This core carries the magnetic flux in the rotor of a two-pole induction motor, 1.8 mWb a pole at 18,000 rpm, and holds the bars of an aluminium cage that is cast into it. It fits a solid steel shaft with a seat of 20.04 mm and a 23 mm shoulder at the front, passes on up to 1.3 N·m, and turns with a 0.3 mm air gap in a stator of 36 mm bore, 100 mm length and 18 slots. The cage's end rings lie on both end faces, between 23.6 and 35 mm in diameter, and must take in the whole end of every bar; the yearly need is 3,000.

The core is stamped from 0.35 mm electrical steel, because the stator's teeth make the flux in its surface pulse quickly. The sheets interlock, each turned slightly on the last, and the outside is ground to 35.4 mm for the air gap.

There are 16 slots against the stator's 18, so no more than two pairs line up at once. Over the 100 mm length they twist by 20°, one stator slot, which evens out the torque.

The slots are closed, so the core itself is the mould for the bars. The bridge outside them is 0.65 mm, nearly two sheet thicknesses: enough to punch, yet thin enough to let little flux leak past the bars. The pear shape keeps about 2 mm of tooth between bars that reach from 12 to 17 mm radius.

The 20 mm bore is 0.04 mm tight on the shaft, and heating the core by 200 K opens it by 0.048 mm.

CAD program (CadQuery, mm):

```python
"""Rotor core."""

from math import sqrt
import cadquery as cq

CORE_L = 100
ROTOR_BORE = 20
STATOR_ID = 36
AIR_GAP = 0.3
SLOTS = 18
ROTOR_D = STATOR_ID - 2 * AIR_GAP
BARS, SKEW, BAR_TOP, BAR_FOOT = 16, 360 / SLOTS, (15.1, 1.95), (13.6, 1.6)  # closed slots, skewed by one stator slot: centre and radius of each end


def ring(inner, outer, length):
    return cq.Workplane("XY").circle(outer / 2).circle(inner / 2).extrude(length)


def pear(small, large):
    """Two circles on X, each a centre and a radius, with the tangents between them."""
    lean = (large[1] - small[1]) / (large[0] - small[0])
    (x0, y0), (x1, y1) = [(x - r * lean, r * sqrt(1 - lean**2)) for x, r in (small, large)]
    return (
        cq.Workplane("XY")
        .moveTo(x0, y0)
        .lineTo(x1, y1)
        .threePointArc((large[0] + large[1], 0), (x1, -y1))
        .lineTo(x0, -y0)
        .threePointArc((small[0] - small[1], 0), (x0, y0))
        .close()
    )


def rotor_bar():
    """A pear-shaped bar, twisted along the core."""
    return pear(BAR_FOOT, BAR_TOP).twistExtrude(CORE_L, SKEW)


stock = 0.0

bar = rotor_bar().val()
bars = cq.Workplane("XY").polarArray(0, 0, 360, BARS).eachpoint(lambda loc: bar.moved(loc))
core = ring(ROTOR_BORE - 2 * stock, ROTOR_D + 2 * stock, CORE_L).cut(bars)

result = core
```
